- The plug-in contact of a fan module: it joins the fan's leads to a socket in the host, without anyone seeing the two meet.
- Datum: y = 0 at the fan's rear face, x = 0 on its axis.
- Socket: takes an edge 1.0 mm thick and 12 mm wide, with two rows of 12 contacts at 0.8 mm pitch. The tip lies at y = 29 and enters by 4 mm.
- The module has 0.3 mm of play each way in its bay, so the contact edge must be able to find the socket sideways.
- Held on two posts at x = ±10.5, y = 18, by screws with shoulders 3.0 mm in diameter and 1.25 high, under 5.4 mm heads.
- A lead connector, 15 wide and 6 deep, sits on top with its mouth at y = 10.5.
- Side walls leave 31.6 mm of width.
- Load: 100 N along y if it strikes the socket's rim. 100,000 a year.

The socket sets the thickness, so the card is FR4, 1.0 mm thick.

Sideways freedom comes from the mounting holes. They are slots, 4.0 mm long and 3.2 wide, on 3.0 mm shoulders: the card floats 0.5 mm each way, more than the bay's 0.3, but only 0.1 along the direction of plugging. The shoulders are 0.25 mm higher than the card is thick, so the heads never clamp it and the contact edge can also rock up and down.

The body is 28 mm wide, which leaves 1.5 mm of board outside each slot and, with the float, 1.3 mm to each wall. At y = 23.8 it steps in to the 12 mm contact edge, 5.2 mm long for 4 mm of entry. Chamfers of 0.8 mm on that edge's corners lead it in. The extra length is for the 1 mm fillets at its root: they end at y = 24.8, 0.2 mm outside the socket's rim, which is more than the 0.1 that the card can shift that way. With the step at y = 24.4 they would leave only 3.6 mm of the edge clear, and at the rim, y = 25, it would measure 12.17 mm and could jam.

At 100 N each shoulder presses on the board with 50 / (3 × 1) = 17 MPa, which FR4 bears easily.

The model, in CadQuery:

```python
"""Edge card."""

import cadquery as cq

POST_X = 10.5
POST_Y = 18
CARD_T, SHOULDER_Y, CARD_END = 1, 23.8, 29  # the thickness that a card-edge socket of 0.8 pitch takes; the fillets at the shoulder end outside its rim
CARD_W = 28
CARD_Y = 9
EDGE_W = 12
CARD_HOLE = 3.2
STEP_D = 3
FLOAT = 0.5
POSTS = [(-POST_X, POST_Y), (POST_X, POST_Y)]

# the contact edge is bevelled 20 degrees on both faces, and drawn square
card = (
    cq.Workplane("XY")
    .moveTo(-CARD_W / 2, CARD_Y)
    .lineTo(CARD_W / 2, CARD_Y)
    .lineTo(CARD_W / 2, SHOULDER_Y)
    .lineTo(EDGE_W / 2, SHOULDER_Y)
    .lineTo(EDGE_W / 2, CARD_END)
    .lineTo(-EDGE_W / 2, CARD_END)
    .lineTo(-EDGE_W / 2, SHOULDER_Y)
    .lineTo(-CARD_W / 2, SHOULDER_Y)
    .close()
    .extrude(CARD_T)
)
card = card.edges("|Z and (not >Y)").fillet(1)
card = card.edges("|Z and >Y").chamfer(0.8)

slots = (
    cq.Workplane("XY")
    .pushPoints(POSTS)
    .slot2D(STEP_D + 2 * FLOAT, CARD_HOLE)
    .extrude(CARD_T)
)

result = card.cut(slots)
```
